All leads of a robot arm enter through a window in the back of its cast base, and this part closes the window and carries the connectors. From the window's centre, the opening is 62 mm wide and 96 high with corners of radius 8, and the casting has M4 threads at ±38 and ±55 mm. It must hold a power socket M20, a signal socket M16 and an air union M12, each with a 9 mm thread and a lock nut 4 mm thick, 24, 20 and 16 mm across flats. An M5 earth stud is needed too, for a toothed ring terminal that bites through paint. Inside, a 58 × 44 mm circuit board with corners of radius 2 hangs on four M3 spacers at 46 × 34 mm, centred 24 mm below the middle. Plugs are pushed in by hand; 50 a year.

Everything mounted here has to pass through the 62 × 96 mm window when the panel comes off, nuts and board included. The board fills the lower part, so the three connectors share the upper one: M20 at the left, M16 and M12 above each other at the right. The two right-hand nuts still clear each other by about 1 mm corner to corner. The earth stud stands at the left, between the power socket and the board.

Sheet of 2 mm leaves 3 mm of each 9 mm thread beyond its lock nut. Plugging in presses the panel against the casting, which backs it by 14 mm all round the window, so the four M4 screws are hardly loaded. That gives an outline of 90 × 124 mm. DC01 steel, laser-cut with all its holes and powder-coated, needs no other operation but tumbling. The coat isn't masked at the earth stud, so only the toothed terminal may go there: a plain one would lie on the coat and give no sure earth.

CAD program (build123d, mm):

```python
"""Connector panel."""

from functools import cache
from build123d import *

CLEAR = {3: 3.4, 4: 4.5, 5: 5.5, 6: 6.6, 8: 9, 10: 11, 12: 13.5}  # ISO 273 medium
PANEL_W = 90
PANEL_H = 124
PANEL_T = 2
PANEL_BOARD_HOLES = (46, 34)
Z = Vector(0, 0, 1)
CUT = Mode.SUBTRACT


def corners(long, wide, centre=(0, 0)):
    return [(centre[0] + a * long / 2, centre[1] + b * wide / 2) for a, b in ((1, 1), (-1, 1), (-1, -1), (1, -1))]


def outline(points):
    """A face within points (x, y), or (x, y, radius) where the corner is rounded."""
    face = Face(Wire.make_polygon([p[:2] for p in points]))
    for x, y, *radius in points:
        if radius and radius[0]:
            face = face.fillet_2d(radius[0], [face.vertices().sort_by_distance((x, y, 0))[0]])
    return face


def flat_plate(points, holes, thick):
    """A cut plate on z = 0. Holes: (x, y, diameter), or (x, y, width, distance between the ends' centres, angle) for a slot."""
    with BuildPart() as p:
        with BuildSketch() as s:
            add(outline(points))
            for x, y, d, *slot in holes:
                with Locations((x, y)):
                    SlotCenterToCenter(slot[0], d, slot[1], mode=CUT) if slot else Circle(d / 2, mode=CUT)
        extrude(s.sketch, thick, dir=Z)
    return p.part


def sized(points, *size):
    return [(x, y, *size) for x, y in points]


PANEL_SCREWS = corners(PANEL_W - 14, PANEL_H - 14)
PANEL_OUTLINE = sized(corners(PANEL_W, PANEL_H), 6)
PANEL_BOARD_Y, PANEL_STUD = -24, (-22, 7)
PANEL_PORTS = [(-14, 30, 20), (16, 33, 16), (16, 11, 12)]  # power, encoders, air
PANEL_POSTS = corners(*PANEL_BOARD_HOLES, (0, PANEL_BOARD_Y))
PANEL_HOLES = sized(PANEL_SCREWS, CLEAR[4]) + sized(PANEL_POSTS, CLEAR[3]) + [(*PANEL_STUD, CLEAR[5])] + [(x, y, d + 0.4) for x, y, d in PANEL_PORTS]


@cache
def make_connector_panel():
    return flat_plate(PANEL_OUTLINE, PANEL_HOLES, PANEL_T)


result = make_connector_panel()
```
